A drone's tail has to plug onto the ends of two booms that stand 2,000 mm apart, both at once, and come off for transport. Design the link for one boom. The boom ends in a tube 75 mm outside with a 1.2 mm wall, drilled 4.1 mm from below for an M4 screw, 10 ahead of its end. Measured aft from the tube's end, a plastic ring fills the space from 50 to 64, and the tail's socket starts at 64, bored 36 mm and 78 deep. An M6 lock screw comes up from below at 124. A four-way connector of 24 mm sits in the link's rear end, and its cable runs forward into the boom. The tail pushes up or down with up to 350 N, some 260 behind the tube's end. With two per aircraft, 120 are needed a year.

Apart from two threaded holes, every feature here is round about one axis, so it is turned from 6061-T6 bar. A spigot 50 long and 72.3 in diameter is glued into the boom, with an M4 thread for a screw that stops it turning. Behind a 6 mm flange comes a 44 mm neck, then the pin for the socket.

The pin is 35.8 in diameter, 0.2 under the bore, and 90 long, so 76 mm of it sit in the socket and 2 mm remain at the bottom. Two pins must find their sockets together, so each tip tapers by 2.5 mm in radius over a length of 8.

A 24 mm bore takes connector and cable; in the neck it opens to 34 to save weight. At the pin's root 350 N × 0.21 m on 3,595 mm³ is only 20 MPa, so fit and wiring set the sizes, not strength. The M6 thread has nearly 6 mm of wall.

The model, in build123d:

```python
"""Tail neck. z = 0 is the flange's rear face, 6 aft of the boom tube's end; z points forward and y up."""

import math
from build123d import *

BOOM_WALL = 1.2
REAR_BOOM_D = 75
BOOM_END_Y = -1563
SPIGOT_L, SPIGOT_WALL, SPIGOT_PLAY = 70, 2, 0.3
CLOCK_AT = 10
CLOCK_WALL = 4
CLOCK_THREAD = 7
NECK_D, NECK_L, NECK_FLANGE, BUFFER_L = 44, 44, 6, 14
NECK_PIN_D, NECK_PIN_L, NECK_BORE, NECK_PLUG_L = 36, 90, 24, 50
NECK_PLAY, NECK_LEAD_IN, NECK_HOLLOW = 0.2, (2.5, 8), 34
SOCKET_LOCK = 60
CUT = Mode.SUBTRACT


def sin(degrees):
    return math.sin(math.radians(degrees))


def cos(degrees):
    return math.cos(math.radians(degrees))


SOCKET_Y = BOOM_END_Y - NECK_L - BUFFER_L
LOCK_Y = SOCKET_Y - SOCKET_LOCK


def turned(profile):
    """A solid about z from its half section [(radius, z), ...]."""
    with BuildPart() as piece:
        with BuildSketch(Plane.XZ):
            with BuildLine():
                Polyline(profile, close=True)
            make_face()
        revolve(axis=Axis.Z)
    return piece.part


def bore(start, way, d, depth):
    """Drills from start along way."""
    with BuildSketch(Plane(start, z_dir=way)) as mouth:
        Circle(d / 2)
    extrude(mouth.sketch, depth, mode=CUT)


def make_turned(profile):
    """profile: the outside and the inside, each as [(radius, z), ...] with z rising."""
    outside, inside = profile
    return turned(outside + inside[::-1])


def clock_hole(d, z, angle=0):
    """Start and way of a radial hole in a tube or spigot along z, so many degrees round from its underside."""
    out = Vector(sin(angle), -cos(angle), 0)
    return out * d / 2 + Vector(0, 0, z), -out


def spigot_d(tube_d):
    return tube_d - 2 * BOOM_WALL - SPIGOT_PLAY


def spigot(tube_d, z, way, length=SPIGOT_L):
    """Outside and inside of a hollow spigot that leaves its shoulder at z along way, from its mouth inward. Its wall is thicker under the screw."""
    r, mouth, step = spigot_d(tube_d) / 2, z + way * length, z + way * (CLOCK_AT + 6)
    return ([(r - 1, mouth), (r, mouth - way), (r, z), (tube_d / 2, z)],
            [(r - SPIGOT_WALL, mouth), (r - SPIGOT_WALL, step), (r - CLOCK_WALL, step), (r - CLOCK_WALL, z + way * 2)])


def neck_profile():
    """From the flange's rear face; its pin plugs into the tail socket."""
    plug, hollow = spigot(REAR_BOOM_D, NECK_FLANGE, 1, NECK_PLUG_L)
    end, pin, waist = -NECK_L - NECK_PIN_L, (NECK_PIN_D - NECK_PLAY) / 2, 6 - NECK_L
    outside = [(pin - NECK_LEAD_IN[0], end), (pin, end + NECK_LEAD_IN[1]), (pin, -NECK_L), (NECK_D / 2, -NECK_L), (NECK_D / 2, 0), (REAR_BOOM_D / 2 - 2, 0), (REAR_BOOM_D / 2, 2)]
    return outside + plug[::-1], [(NECK_BORE / 2, end), (NECK_BORE / 2, waist), (NECK_HOLLOW / 2, waist), (NECK_HOLLOW / 2, hollow[-1][1])] + hollow[::-1]


NECK_CLOCK = clock_hole(spigot_d(REAR_BOOM_D), NECK_FLANGE + CLOCK_AT)

with BuildPart() as neck:
    add(make_turned(neck_profile()))
    bore((0, -NECK_PIN_D / 2, LOCK_Y - BOOM_END_Y), (0, 1, 0), 6, 10)  # M6
    bore(*NECK_CLOCK, 4, CLOCK_THREAD)  # M4

result = neck.part
```
